Two folding blades have to be joined to a drone's upper motor, which turns at up to 2,750 rpm with 1.05 N m. Take the motor's face as z = 0: it has a 29 mm spigot 1.5 high and four M3 threads, 6.5 deep, on a 35 mm circle. Inside that circle stand a ring 24 mm across, up to z = 5.2, and a nut 19 mm across, up to z = 9.2. A fixed 12 mm mast runs on up to a cap at z = 18. The blades hinge on lines along y at x = ±57.5, z = 12, on shoulder screws 4 x 20 mm with a 4 mm M3 thread. Each blade's hinge end is 13.4 mm wide with its bushes, and shares its fork with a wave washer, 1.1 mm high when free, that must be pressed to 0.6 mm. Its heel needs a level stop 2.6 mm below the hinge, between 6 and 12 mm inboard. Blades fold straight down. Each pulls outward with 480 N and lifts 14 N. Yearly need: 200.

Two hinge lines must stay parallel under 480 N a side, close beneath a fixed cap. One milled piece of 7075-T6 does it, with the hinge holes reamed.

- Bar: 123 x 26 x 8 mm, ending in forks with a 14 mm gap and 6 mm cheeks. The ends are fully rounded, so a blade can swing past them.
- Hinge: the screw's 20 mm shoulder runs 2 mm into the far cheek, so both cheeks carry it in shear and the thread carries none. At the counterbored cheek, 240 N on 18.5 mm² is 13 MPa.
- Stop: a 1.4 mm floor across each fork.
- Middle: a 33 mm core with four screw lugs goes down to the motor. Its 27 mm bore clears the ring and nut, and a 29 mm recess takes the spigot. The top is at z = 17.5, with screw heads sunk 3 mm, so the hub clears the cap by 0.5 mm.
- Windows 19 mm wide lighten the arms and leave two 3.5 mm rails.

CAD program (FreeCAD, mm):

```python
"""Upper hub. The origin is on the axis at the hinges' height, 12 above the motor's face."""

import FreeCAD as App
import Part
from FreeCAD import Vector
from math import acos, asin, cos, degrees, radians, sin

DRUM_Z = 384
UPPER_HUB_Z = 430
CORNERS = (45, 135, 225, 315)
CLEAR = {2: 2.4, 2.5: 2.9, 3: 3.4}
CUTTER_R = 2.2  # inside corners of milled pieces
MOTOR_REACH = 34  # from DRUM_Z up to the motor's face
PILOT_D, PILOT_H, HUB_SCREW_R = 29, 1.5, 17.5
FOLD_R, HUB_W, FORK_W, HUB_H, WINDOW_W = 57.5, 26, 14, 8, 19
FORK_WINDOW, FORK_FLOOR_END, FORK_FLOOR_Z, FORK_MOUTH = (23, 44), 51.5, -2.6, (2, 0.8)
HUB_CORE_R, HUB_LUG_R, HUB_TOP = 16.5, 4.3, 5.5
HUB_FOOT = UPPER_HUB_Z - DRUM_Z - MOTOR_REACH
PILOT_SEAT = (PILOT_D, PILOT_H + 0.2)
HUB_BORE = 27
FOLD_PIN_D = 4
FOLD_PIN_L = 20
FOLD_HEAD = (6.7, 2)
Z = Vector(0, 0, 1)


def polar(r, turn, z=0):
    return Vector(r * cos(radians(turn)), r * sin(radians(turn)), z)


def rod(at, way, d, length):
    return Part.makeCylinder(d / 2, length, at, way)


def block(xs, ys, zs):
    return Part.makeBox(abs(xs[1] - xs[0]), abs(ys[1] - ys[0]), abs(zs[1] - zs[0]),
                        Vector(min(xs), min(ys), min(zs)))


def pocket(xs, width):
    """A cutter through the bar, with its upright edges rounded."""
    box = block(xs, (-width / 2, width / 2), (-HUB_H, HUB_H))
    return box.makeFillet(CUTTER_R, [e for e in box.Edges if e.BoundBox.ZLength > HUB_H])


def drill(part, bores):
    """Holes by their mouths: at, way, diameter, depth. Threads are plain at the major diameter."""
    for bore in bores:
        part = part.cut(rod(*bore))
    return part


def arc(centre, r, start, end):
    return Part.makeCircle(r, centre, Z, start, end)


def slab(outline, low, high):
    face = Part.Face(Part.Wire(outline))
    face.translate(Vector(0, 0, low))
    return face.extrude(Vector(0, 0, high - low))


HUB_HALF = FOLD_R + HUB_H / 2
FOLD_HOLES = {s: ((Vector(s * FOLD_R, -s * HUB_W / 2, 0), Vector(0, s, 0), *FOLD_HEAD),  # the screw's shoulder runs on into the far cheek, so that its thread takes no shear
                  (Vector(s * FOLD_R, -s * HUB_W / 2, 0), Vector(0, s, 0), FOLD_PIN_D + 0.03, FOLD_HEAD[1] + FOLD_PIN_L),  # ream
                  (Vector(s * FOLD_R, s * HUB_W / 2, 0), Vector(0, -s, 0), 3, HUB_W - FOLD_HEAD[1] - FOLD_PIN_L))  # tap
              for s in (1, -1)}
FORK_CHEEK = [(FOLD_R, FORK_W / 2), (HUB_HALF - FORK_MOUTH[0], FORK_W / 2), (HUB_HALF, FORK_W / 2 + FORK_MOUTH[1])]  # its mouth leads the bushes in


def fork_ends(hub, start):
    """Rounds both ends of a hub's bar and opens them as forks, with a window from start; the floor is the stop for a blade's heel."""
    ends = [e for e in hub.Edges
            if abs(e.CenterOfMass.x) > HUB_HALF - 0.01 and abs(e.CenterOfMass.y) < 0.01]
    hub = hub.makeFillet(HUB_H / 2 - 0.01, ends)
    for s in (1, -1):
        hub = hub.cut(pocket((s * start, s * FORK_WINDOW[1]), WINDOW_W))
        hub = hub.cut(pocket((s * FORK_FLOOR_END, s * (FORK_FLOOR_END + 20)), FORK_W))
        points = [Vector(s * x, -s * y, -HUB_H) for x, y in FORK_CHEEK]
        points += [Vector(s * x, s * y, -HUB_H) for x, y in FORK_CHEEK[::-1]]
        mouth = Part.Face(Part.makePolygon(points + points[:1]))
        hub = hub.cut(mouth.extrude(Vector(0, 0, 2 * HUB_H)))
        hub = hub.cut(block((s * (FORK_WINDOW[1] - 5), s * HUB_HALF), (-FORK_W / 2, FORK_W / 2), (FORK_FLOOR_Z, HUB_H)))
        hub = drill(hub, FOLD_HOLES[s])
    return hub


HUB_BOLT_HOLES = [(polar(HUB_SCREW_R, turn, HUB_TOP), Vector(0, 0, -1), CLEAR[3], HUB_TOP + HUB_FOOT) for turn in CORNERS]
HUB_HEAD_HOLES = [(at, way, 6, 3) for at, way, d, depth in HUB_BOLT_HOLES]

# The fillets between core and lugs: their centres' angle from a lug, seen from the axis and from the lug
core_reach = HUB_CORE_R + CUTTER_R
lug_reach = HUB_LUG_R + CUTTER_R
along = (core_reach ** 2 + HUB_SCREW_R ** 2 - lug_reach ** 2) / (2 * HUB_SCREW_R)
root = degrees(acos(along / core_reach))
side = degrees(acos((along - HUB_SCREW_R) / lug_reach))


def valley(turn):
    """The boss's outline from one lug to the next: a fillet, the core and a fillet."""
    following = turn + 90
    return [arc(polar(core_reach, turn + root), CUTTER_R, turn + root + 180, turn + side + 180),
            arc(Vector(0, 0, 0), HUB_CORE_R, turn + root, following - root),
            arc(polar(core_reach, following - root), CUTTER_R, following - side + 180, following - root + 180)]


boss = []
for turn in CORNERS:
    boss.append(arc(polar(HUB_SCREW_R, turn), HUB_LUG_R, turn - side, turn + side))
    boss += valley(turn)

# Half the bar's outline: a long side, which runs into the lugs with fillets, and an end
right, left = polar(HUB_SCREW_R, CORNERS[0]), polar(HUB_SCREW_R, CORNERS[1])
heel = degrees(asin((HUB_W / 2 + CUTTER_R - right.y) / lug_reach))
fillet_x = right.x + lug_reach * cos(radians(heel))
half = [
    Part.makeLine(Vector(HUB_HALF, HUB_W / 2, 0), Vector(fillet_x, HUB_W / 2, 0)),
    arc(Vector(fillet_x, HUB_W / 2 + CUTTER_R, 0), CUTTER_R, 180 + heel, 270),
    arc(right, HUB_LUG_R, heel, CORNERS[0] + side),
    *valley(CORNERS[0]),
    arc(left, HUB_LUG_R, CORNERS[1] - side, 180 - heel),
    arc(Vector(-fillet_x, HUB_W / 2 + CUTTER_R, 0), CUTTER_R, 270, 360 - heel),
    Part.makeLine(Vector(-fillet_x, HUB_W / 2, 0), Vector(-HUB_HALF, HUB_W / 2, 0)),
    Part.makeLine(Vector(-HUB_HALF, HUB_W / 2, 0), Vector(-HUB_HALF, -HUB_W / 2, 0)),
]
bar = half + [e.rotated(Vector(0, 0, 0), Z, 180) for e in half]

hub = slab(bar, -HUB_H / 2, HUB_H / 2)
hub = hub.multiFuse([slab(boss, HUB_H / 2, HUB_TOP), slab(boss, -HUB_FOOT, -HUB_H / 2)]).removeSplitter()
hub = fork_ends(hub, FORK_WINDOW[0])
hub = hub.cut(rod(Vector(0, 0, -HUB_FOOT), Z, *PILOT_SEAT))
hub = hub.cut(rod(Vector(0, 0, HUB_TOP), Vector(0, 0, -1), HUB_BORE, HUB_TOP + HUB_FOOT))
hub = drill(hub, HUB_BOLT_HOLES + HUB_HEAD_HOLES)

result = hub.removeSplitter()
Part.show(result)
```
